- The rigid inside of a chain tool's handle; a soft skin is moulded over it later.
- Datum: centre of the neck's end face, depths measured into the handle.
- Steel tang to be held: oval bolster 17 x 12.9 mm, 1.5 thick, rim leaning in 8°. Behind it a flat tang 13 x 3.6 mm, corners 0.8, root fillet 0.5, narrowing 0.6° a side and ending at depth 37.5. Each edge has seven barbs 0.4 mm high, from depth 10 in steps of 4.
- Skin: needs a land round the edge from depth 5, 1.8 mm below the handle's surface along the sides, and cross channels 2.8 wide and 1.2 deep starting at 5, 30.5 and 54.
- Loads: 300 N pull off the tang; 3.5 N m bending it across the flat.
- Must hang on a 4 mm hook.
- Room: 85 mm long, 25 mm thick.
- Oil, degreaser. 100,000 a year, low cost.

Polypropylene resists oil and degreaser, is cheap, and yields enough for barbs to bite. It is injection moulded, parted in the middle plane, with a slide for the socket.

The form is an oval barrel, 18.6 mm thick at its fullest, with its sides cut back there to 20.9 mm for the skin. Solid, it would cool slowly and sink, so an 8.4 x 10.6 mm socket runs 61 mm deep and leaves about 4.3 mm of wall under each face at the fullest part.

Grooves in the socket's sides take the tang's edges. They are 0.15 mm smaller than the tang in width and thickness and share its 0.6° taper, so they grip nearly its whole length. A flared mouth leads it in and clears its root fillet. The barbs' ledges total about 18 mm², or 17 MPa at 300 N; this needs a pull test.

The hanging hole is 4.5 mm at its waist and flares 8° each way, so both mould halves release. The land round the edge has 2° of draft.

CAD program (FreeCAD, mm):

```python
"""Grip core. The hard first shot."""

import FreeCAD as App
import Part
from FreeCAD import Vector
from math import radians, tan

EDGE_R = 0.5
BOLSTER_W, BOLSTER_L, BOLSTER_TAPER = 17, 1.5, 8  # lies flush in the grip's neck, shuts its socket and stops the press
TANG_W = 13
TANG_T = 3.6
TANG_R = 0.8
GRIP_WIDTHS = {0: 20, -5: 21, -18: 23.5, -30.5: 24.5, -43: 24.5, -54: 23, -62: 20.5, -67: 18, -72: 13}  # of its oval sections, by y
GRIP_OVAL, GRIP_DRAFT = 0.76, 2  # thickness over width
GRIP_TAIL = [(5.5, -68), (0, -71.2)]  # the core's outline round the hanging hole
RIB_Y, RIB_W = (-5, -30.5, -54), 2.8  # soft ribs across both faces
BAND_SINK, RIB_T = 1.8, 1.2  # how deep the bead and the ribs lie in the core
EYE_Y, EYE_D, EYE_DRAFT, EYE_R = -65.8, 4.5, 8, 1.2  # the hanging hole flares from a waist
SOCKET_W, SOCKET_T, SOCKET_R, SOCKET_L, SOCKET_DRAFT = 8.4, 10.6, 1.5, 61, 0.6  # cores the grip out
GROOVE_FIT = 0.15  # a groove in each side of the socket grips the tang's edge all along it
GROOVE_LEAD, GROOVE_FLARE = 1.5, 30  # the grooves' lead-in
GRIP_L, GRIP_W = -min(GRIP_WIDTHS), max(GRIP_WIDTHS.values())


def slope(degrees):
    return tan(radians(degrees))


def oval(y, width, inset=0):
    """An oval outline across the grip at y, drawn in by the inset."""
    center = Vector(0, y, 0)
    major = Vector(width / 2 - inset, y, 0)
    minor = Vector(0, y, width * GRIP_OVAL / 2 - inset)
    return Part.Wire(Part.Ellipse(major, minor, center).toShape())


def rounded_rect(width, thickness, radius, z):
    """A rectangle with round corners, centred on the Z axis at height z."""
    x, y = width / 2 - radius, thickness / 2 - radius
    corners = [(x, y, 0), (-x, y, 90), (-x, -y, 180), (x, -y, 270)]
    arcs = [
        Part.makeCircle(radius, Vector(cx, cy, z), Vector(0, 0, 1), angle, angle + 90)
        for cx, cy, angle in corners
    ]
    edges = []
    for arc, following in zip(arcs, arcs[1:] + arcs[:1]):
        start = arc.valueAt(arc.LastParameter)
        end = following.valueAt(following.FirstParameter)
        edges += [arc, Part.makeLine(start, end)]
    return Part.Wire(edges)


def make_bolster():
    """An oval plate whose rim leans in, to lead it into the grip's neck."""
    lean = BOLSTER_L * slope(BOLSTER_TAPER)
    return Part.makeLoft([oval(0, BOLSTER_W), oval(-BOLSTER_L, BOLSTER_W, lean)], True)


def make_barrel():
    """The grip's outer form."""
    sections = [oval(y, width) for y, width in GRIP_WIDTHS.items()]
    return Part.makeLoft(sections, True, False, False, 8)


def core_edge(z=0):
    """The core's outline at height z, from one side of the neck round the tail to the other, closed across the neck."""
    lean = z * slope(GRIP_DRAFT)
    side = [(width / 2 - BAND_SINK - lean, y) for y, width in GRIP_WIDTHS.items() if y > EYE_Y]
    side += [(max(x - lean, 0), y + lean) for x, y in GRIP_TAIL]
    points = [Vector(x, y, z) for x, y in side + [(-x, y) for x, y in side[-2::-1]]]
    curve = Part.BSplineCurve()
    curve.interpolate(points)
    return Part.Wire([curve.toShape(), Part.makeLine(points[-1], points[0])])


def make_band_room():
    """What lies outside the core's edge, behind the neck."""
    land = Part.makeLoft([core_edge(z) for z in (0, GRIP_W / 2)], True)
    half = Part.makeBox(
        2 * GRIP_W, 2 * GRIP_L, GRIP_W / 2, Vector(-GRIP_W, RIB_Y[0] - 2 * GRIP_L, 0)
    ).cut(land)
    return half.fuse(half.mirror(Vector(0, 0, 0), Vector(0, 0, 1)))


def make_socket():
    """A recess for the bolster, the hollow behind it, and the grooves for the tang with their lead-in."""
    hollows = []
    for width, thickness, radius, length, taper in (
        (SOCKET_W, SOCKET_T, SOCKET_R, SOCKET_L - BOLSTER_L, SOCKET_DRAFT),
        (TANG_W - GROOVE_FIT, TANG_T - GROOVE_FIT, TANG_R, SOCKET_L - BOLSTER_L, SOCKET_DRAFT),
        (TANG_W + 2 * EDGE_R, TANG_T + 2 * EDGE_R, TANG_R + EDGE_R, GROOVE_LEAD, GROOVE_FLARE),
    ):
        lean = length * slope(taper)
        mouth = rounded_rect(width, thickness, radius, 0)
        floor = rounded_rect(width - 2 * lean, thickness - 2 * lean, radius - lean, length)
        hollow = Part.makeLoft([mouth, floor], True, True)
        hollow.Placement = App.Placement(Vector(0, -BOLSTER_L, 0), App.Rotation(Vector(1, 0, 0), 90))
        hollows.append(hollow)
    return make_bolster().multiFuse(hollows).removeSplitter()


def make_rib_room():
    """What lies outside the floors of the ribs' grooves."""
    room = []
    for y in RIB_Y:
        slab = Part.makeBox(2 * GRIP_W, RIB_W, 2 * GRIP_W, Vector(-GRIP_W, y - RIB_W, -GRIP_W))
        floor = Part.Face(oval(y, GRIP_WIDTHS[y], RIB_T)).extrude(Vector(0, -RIB_W, 0))
        room.append(slab.cut(floor))
    return room


def make_core_form():
    """The grip core without its socket."""
    flare = GRIP_W / 2 * slope(EYE_DRAFT)
    half = Part.makeCone(EYE_D / 2, EYE_D / 2 + flare, GRIP_W / 2, Vector(0, EYE_Y, 0))
    eye = half.fuse(half.mirror(Vector(0, 0, 0), Vector(0, 0, 1)))
    form = make_barrel().cut(eye)
    rims = [e for e in form.Edges if abs(e.CenterOfMass.z) > EYE_D]  # the eye's two rims
    return form.makeFillet(EYE_R, rims).cut(make_band_room()).cut(make_rib_room())


result = make_core_form().cut(make_socket()).removeSplitter()
Part.show(result)
```
